A tracked load carrier has a box-shaped steel hull. Two cross walls, one at each end of the front battery bay, carry the turntable above. Design the wall; 300 are needed a year.

Heights are from the ground, widths from the hull's centre plane.

- The hull's inner side faces stand at ±192, its floor at 68. Weld seams run along both lower corners.
- The turntable's plate rests on the wall at height 328. With the payload at one end of the deck, it presses down with up to 30 kN.
- A bundle of leads with its plugs needs a 44 mm clear way at the centre, height 235.
- Single 11 mm battery leads pass at ±160, height 297. No lead may chafe.
- The machine is over its target mass, so spare metal should go.
- The bay is damp at times.

The wall is a flat plate that closes the hull's section, so I laser-cut it from 4 mm S355, weld it in and coat it with the hull. It fills the 384 width from floor to turntable plate. Its lower corners are clipped 10 x 10 to clear the seams.

The lead bundle gets a 50 mm hole and the battery leads 25 mm holes, all with rubber grommets. The larger grommet leaves the 44 mm that the plugs need.

Two windows of 120 x 150 save 1.1 kg a wall. Their 25 mm corner radii avoid sharp notches. The weakest level is beside the bundle's hole, where about 97 mm of width remains: 30,000 / (97 x 4) = 77 MPa on average. The uprights don't share evenly, though. The middle one carries what stands between the windows' centres, 190 of the 384 width or 14.8 kN, and beside the hole it is down to two strips 11 wide: 14,800 / (2 x 11 x 4) = 168 MPa, still under half of the 355 MPa at which S355 yields. Above the windows, a band 78 high spreads the turntable's load to the uprights between and beside them.

The model, in FreeCAD:

```python
"""Bulkhead, drawn lying flat: x runs across the hull from its centre plane, y is the height from the ground."""

import FreeCAD as App
import Part
from FreeCAD import Vector

SIDES = (-1, 1)  # left, right
HULL_Y = 198
SIDE_T = 6
BELLY_T = 4
HULL_BOTTOM = 60
HULL_TOP = 328
INSET = 4
HULL_IN = HULL_Y - SIDE_T
FLOOR_Z = HULL_BOTTOM + INSET + BELLY_T
WALL_T = 4
TRUNK_Z, TRUNK_D, LEAD_Y, LEAD_Z, LEAD_D = 235, 50, 160, 297, 25  # cable ways


def holes(d, at):
    """Cylinders for round holes through the wall."""
    return [Part.makeCylinder(d / 2, WALL_T, Vector(x, y, 0)) for x, y in at]


def pair_of(pitch, at):
    return [(at[0] + i * pitch / 2, at[1]) for i in SIDES]


def rounded_block(width, height, radius, at):
    """A block as thick as the wall, centred at (x, y), with rounded upright edges."""
    block = Part.makeBox(width, height, WALL_T, Vector(at[0] - width / 2, at[1] - height / 2, 0))
    upright = [e for e in block.Edges if e.BoundBox.ZLength > WALL_T / 2]
    return block.makeFillet(radius, upright)


def cross_wall(top):
    # the clipped corners clear the hull's seams
    corners = [(-HULL_IN, top), (-HULL_IN, FLOOR_Z + 10), (10 - HULL_IN, FLOOR_Z), (HULL_IN - 10, FLOOR_Z), (HULL_IN, FLOOR_Z + 10), (HULL_IN, top)]
    points = [Vector(x, y, 0) for x, y in corners]
    face = Part.Face(Part.makePolygon(points + points[:1]))
    wall = face.extrude(Vector(0, 0, WALL_T))
    return wall.cut(holes(TRUNK_D, [(0, TRUNK_Z)]) + holes(LEAD_D, pair_of(2 * LEAD_Y, (0, LEAD_Z))))


wall = cross_wall(HULL_TOP)
wall = wall.cut([rounded_block(120, 150, 25, at) for at in pair_of(190, (0, 175))])

result = wall
Part.show(result)
```
